This part is the lower housing of a round waffle head; it holds a heater and a removable grid, and swings on a hinge. Measure down from the joint plane and out from the head's axis. The hinge axis lies in the joint plane, 111 mm behind, with a 15 mm bushing entering from one side between ears 39.7 mm apart. The upper half's knuckle, 12.5 mm in radius, fills the other half of that gap. The grid is 194 mm across, its rim ending 4.4 mm down. A 168 mm heater plate has its back 19.5 mm down, and its bridge is clamped 29 mm down by a central M12 × 1.5 fitting. A grid knob seats 45 mm down, with 270 N on it; the hinge takes 137 N. A 1/4-20 stud for a front knob points forward 104 mm ahead and 16.5 mm down. Leads, a 5.6 mm bundle in a sleeve 6.8 mm across, arrive through the bushing. Batter drips everywhere. Yearly need: 4,000.

A bowl with an arm, a lug and internal posts, 4,000 times a year, suits die casting in A380. Walls are about 3 mm with draft, and the arm is cored so that it cools evenly.

One knuckle, 19 mm wide, takes its side of the hinge; the other side is relieved to 13 mm radius for the upper half. An M5 set screw in the knuckle locks the bushing. The leads enter through a 7.2 mm hole drilled at 50° to the hinge axis; a wider one would need a thicker arm.

Inside, four posts carry the heater plate, a fifth keys it, and a boss takes the M12 fitting. The knob's load goes from the crown straight into the casting.

Against batter, an upstand 1.8 mm high runs round the rim behind the grid's edge, and gutters cross arm and lug. Most of what still gets in leaves through three 5 mm weep holes. The outside is polished for wiping.

CAD program (CadQuery, mm):

```python
"""Lower shell, drawn upside down: z runs down from the joint plane, y back toward the hinge."""

from math import cos, radians, sin, tan
import cadquery as cq

THIN = 1.0
ARM = 111
PIVOT, KNUCKLE_R, RELIEF_R, KNUCKLE_IN, KNUCKLE_OUT = 15, 12.5, 13, 0.15, 19.2
ARM_W, HEEL, HEEL_TOP, HEEL_DRAFT = 38, 6, 15.5, 2
SET_X, SET_ANGLE = 10.5, 12
PASSAGE, PASSAGE_X, PASSAGE_L = 7.2, 18.5, 44  # wire way through the arm
PASSAGE_ANGLE = 41
PASSAGE_SLANT = 50
SHELL_R, BOWL_R, CREASE_R, SEAT_R, SHELL_WALL = 96.5, 93.5, 70, 13, 3
RIM, BEAD, CREASE, CROWN = 5, 9, 37.5, 45
WEIR_IN = 93
WEIR_OUT = 94.5
WEIR_H = 1.8
GUTTER_Y, GUTTER_W, GUTTER_DEPTH, LUG_GUTTER = 95, 3, 2, 4.5  # gutters lead drips off the lug and the arm
ARM_HOLLOW = (9.5, 103.5)
DRAIN_D, DRAIN_Z, DRAINS = 5, 15, [(-28, 0), (28, 0), (ARM_HOLLOW[0], 100.5)]  # weep holes in the base, clear of its knob
GATE_TRIM = 0.5  # flat on each rim where the gate is ground off
LUG_Y = -104
LUG_Z = 16.5
LUG_R = 11
BAKE_R = 89
GRID_BACK = 10.5
HEATER_T = 8
PLATE_Z = GRID_BACK + HEATER_T
POST_R = 72
KEY_R = 82
KEY_ANGLE = 245
PLATE_TOP = PLATE_Z + THIN
BOSS_Z = 29
FITTING_D = 12
FITTING_RELIEF = 3.5
UNC = 6.35


def polar(length, angle):
    return (length * cos(radians(angle)), length * sin(radians(angle)))


SET_WAY = cq.Vector(0, -sin(radians(SET_ANGLE)), -cos(radians(SET_ANGLE)))
SET_SEAT = cq.Plane(cq.Vector(-SET_X, ARM, 0) + SET_WAY * KNUCKLE_R, xDir=(1, 0, 0), normal=SET_WAY)
PASSAGE_WAY = cq.Vector(0, -cos(radians(PASSAGE_ANGLE)), sin(radians(PASSAGE_ANGLE)))
PASSAGE_AXIS = cq.Vector(cos(radians(PASSAGE_SLANT)), 0, 0) + PASSAGE_WAY * sin(radians(PASSAGE_SLANT))
KNOB_LUG = cq.Plane((0, LUG_Y, LUG_Z), xDir=(1, 0, 0), normal=(0, -1, 0))


def cone(r1, r2, height, place, way=(0, 0, 1)):
    return cq.Workplane(obj=cq.Solid.makeCone(r1, r2, height, cq.Vector(*place), cq.Vector(*way)))


def turned(*outline):
    """A round piece about z from its half section."""
    return cq.Workplane("XZ").polyline(outline).close().revolve(360, (0, 0, 0), (0, 1, 0))


def arm_block(inset, end):
    """The hinge arm as far as y = end, or with an inset the pocket inside it."""
    toe = ARM + HEEL + (HEEL_TOP - RIM) * tan(radians(HEEL_DRAFT))
    sides = (
        cq.Workplane("XY", origin=(0, end - 50, RIM))
        .rect(ARM_W - 2 * inset, 100)
        .extrude(CROWN, taper=1.5)
    )
    return (
        cq.Workplane("YZ")
        .moveTo(50, 40 - inset)
        .threePointArc((95, 30 - 1.1 * inset), (ARM + HEEL, HEEL_TOP - 1.3 * inset))
        .lineTo(toe, RIM)
        .lineTo(50, RIM)
        .close()
        .extrude(ARM_W / 2, both=True)
        .intersect(sides)
    )


def arm_hollow():
    """Cores out the side of the arm that has no knuckle"""
    return (
        cq.Workplane("XY", origin=(*ARM_HOLLOW, RIM))
        .placeSketch(cq.Sketch().rect(12.5, 13).vertices().fillet(2))
        .extrude(25, taper=2)
        .intersect(arm_block(SHELL_WALL + 0.5, ARM + 20))
    )


def arm_core():
    """A slot from the side thins the knuckle's root"""
    return (
        cq.Workplane("YZ", origin=(-KNUCKLE_OUT, ARM, 0))
        .transformed(rotate=(0, 0, -PASSAGE_ANGLE))
        .center(-16.5, 7.2)
        .slot2D(11 + 6, 6)
        .extrude(17, taper=1.5)
    )


def gutters():
    slope = LUG_GUTTER / tan(radians(78))
    arm_gutter = (
        cq.Workplane("YZ")
        .polyline([
            (GUTTER_Y, RIM),
            (GUTTER_Y + GUTTER_W, RIM),
            (GUTTER_Y + 0.8, RIM + GUTTER_DEPTH),
            (GUTTER_Y + 0.2, RIM + GUTTER_DEPTH),
        ])
        .close()
        .extrude(ARM_W / 2 + 1, both=True)
    )
    lug_gutter = (
        cq.Workplane("YZ")
        .polyline([
            (-GUTTER_Y - LUG_GUTTER, RIM),
            (-GUTTER_Y, RIM),
            (-GUTTER_Y - slope, RIM + LUG_GUTTER),
            (-GUTTER_Y - LUG_GUTTER + slope, RIM + LUG_GUTTER),
        ])
        .close()
        .extrude(ARM_W / 2 + 1, both=True)
    )
    return arm_gutter.union(lug_gutter)


def knuckle_relief():
    """Room under the arm for the other half's knuckle; it widens for the die's slide."""
    return cone(RELIEF_R, RELIEF_R + 0.45, 25, (-KNUCKLE_IN, ARM, 0), (1, 0, 0))


def knuckle():
    side = cq.Workplane("YZ", origin=(-KNUCKLE_OUT, ARM, 0))
    root = (
        side.polyline([(0, 0), (0, RIM), (-KNUCKLE_R - 0.45, RIM), polar(KNUCKLE_R, 185)])
        .close()
        .extrude(KNUCKLE_OUT - KNUCKLE_IN)
    )
    return (
        cq.Workplane("YZ", origin=(-KNUCKLE_OUT, ARM, 0))
        .circle(KNUCKLE_R)
        .extrude(KNUCKLE_OUT - KNUCKLE_IN)
        .union(root)
    )


def lug_block(lug):
    return (
        cq.Workplane(lug)
        .moveTo(*polar(LUG_R, 2))
        .threePointArc((0, LUG_R), polar(LUG_R, 178))
        .lineTo(-LUG_R - 0.4, RIM - LUG_Z)
        .lineTo(LUG_R + 0.4, RIM - LUG_Z)
        .close()
        .extrude(-24)
    )


def shell_casting(lug):
    """Upper and lower shell come from one die; only the slide that forms the lug's face is changed."""
    inner, w = BOWL_R - SHELL_WALL, SHELL_WALL
    body = (
        cq.Workplane("XZ")
        .moveTo(SEAT_R, CROWN)
        .lineTo(0, CROWN)
        .lineTo(0, RIM)
        .lineTo(SHELL_R, RIM)
        .lineTo(SHELL_R - 0.2, BEAD)
        .lineTo(BOWL_R, BEAD)
        .radiusArc((CREASE_R, CREASE), -29)
        .radiusArc((SEAT_R, CROWN), -320)
        .close()
        .revolve(360, (0, 0, 0), (0, 1, 0))
    )
    body = (
        body.edges("%CIRCLE")
        .filter(lambda e: abs(e.radius() - BOWL_R) < 0.01)
        .fillet(0.8)
    )
    cavity = (
        cq.Workplane("XZ")
        .moveTo(SEAT_R, CROWN - w)
        .lineTo(0, CROWN - w)
        .lineTo(0, RIM)
        .lineTo(inner + 0.5, RIM)
        .lineTo(inner + 0.2, BEAD)
        .radiusArc((CREASE_R - 0.6, CREASE - w), -26.5)
        .radiusArc((SEAT_R, CROWN - w), -317)
        .close()
        .revolve(360, (0, 0, 0), (0, 1, 0))
    )
    # lug and arm are cored out as far as the upstand
    cores = (
        cq.Workplane("XY", origin=(0, -BAKE_R, RIM))
        .rect(20, 12)
        .extrude(5, taper=3)
        .union(arm_block(w, SHELL_R))
        .intersect(cone(WEIR_IN, WEIR_IN - 1, CROWN, (0, 0, RIM)))
    )
    casting = (
        body.union(arm_block(0, ARM + 20))
        .union(lug_block(lug))
        .cut(cavity)
        .cut(cores)
        .cut(gutters())
        .cut(arm_hollow())
        .cut(knuckle_relief())
        .union(knuckle())
        .cut(arm_core())
    )

    # boss, posts and key for the heater plate
    post_angles = (45, 135, 225, 315)
    key = polar(KEY_R + 1, KEY_ANGLE)
    inside = cone(10, 10.8, 15, (0, 0, BOSS_Z))
    post = cone(2.5, 3.4, 18, (POST_R, 0, PLATE_TOP))
    for angle in post_angles:
        inside = inside.union(post.rotate((0, 0, 0), (0, 0, 1), angle))
    inside = inside.union(cone(3, 3.8, 16, (*key, PLATE_Z - 2)))
    # they end halfway through the wall
    casting = casting.union(inside.intersect(body.translate((0, 0, -w / 2))))

    # fillets where they meet the wall
    feet = [(0, 0, BOSS_Z), (*key, PLATE_Z - 2)]
    feet += [(*polar(POST_R, angle), PLATE_TOP) for angle in post_angles]
    roots = []
    for x, y, z in feet:
        around = cq.selectors.BoxSelector(
            (x - 12, y - 12, z + 1), (x + 12, y + 12, CROWN - 1), boundingbox=True
        )
        roots += casting.edges(around).vals()
    casting = casting.newObject(roots).fillet(1)

    weir = turned(
        (WEIR_IN, RIM),
        (WEIR_IN + 0.15, RIM - WEIR_H),
        (WEIR_OUT - 0.15, RIM - WEIR_H),
        (WEIR_OUT, RIM),
    )
    gate = cq.Workplane("XY", origin=(SHELL_R - GATE_TRIM, 0, 0)).box(
        5, 60, CROWN, centered=(False, True, False)
    )
    return casting.cut(cone(6.8, 6.5, FITTING_RELIEF, (0, 0, BOSS_Z))).union(weir).cut(gate)


def machined_shell(lug, lug_thread):
    fitting = cq.Workplane("XY").circle(FITTING_D / 2).extrude(CROWN + 1)
    passage = cq.Solid.makeCylinder(PASSAGE / 2, PASSAGE_L, cq.Vector(-PASSAGE_X, ARM, 0), PASSAGE_AXIS)
    return (
        shell_casting(lug)
        .cut(fitting)
        .copyWorkplane(cq.Workplane("YZ", origin=(0, ARM, 0)))
        .pushPoints([(0, 0)])
        .hole(PIVOT, KNUCKLE_OUT)
        .copyWorkplane(cq.Workplane(lug))
        .pushPoints([(0, 0)])
        .hole(lug_thread, 18)
        .copyWorkplane(cq.Workplane(SET_SEAT))
        .pushPoints([(0, 0)])
        .cskHole(5, 7, 90, 8)
        .cut(cq.Workplane(obj=passage))
    )


drains = (
    cq.Workplane("XY", origin=(0, 0, DRAIN_Z))
    .pushPoints(DRAINS)
    .circle(DRAIN_D / 2)
    .extrude(CROWN)
)

result = machined_shell(KNOB_LUG, UNC).cut(drains)
```
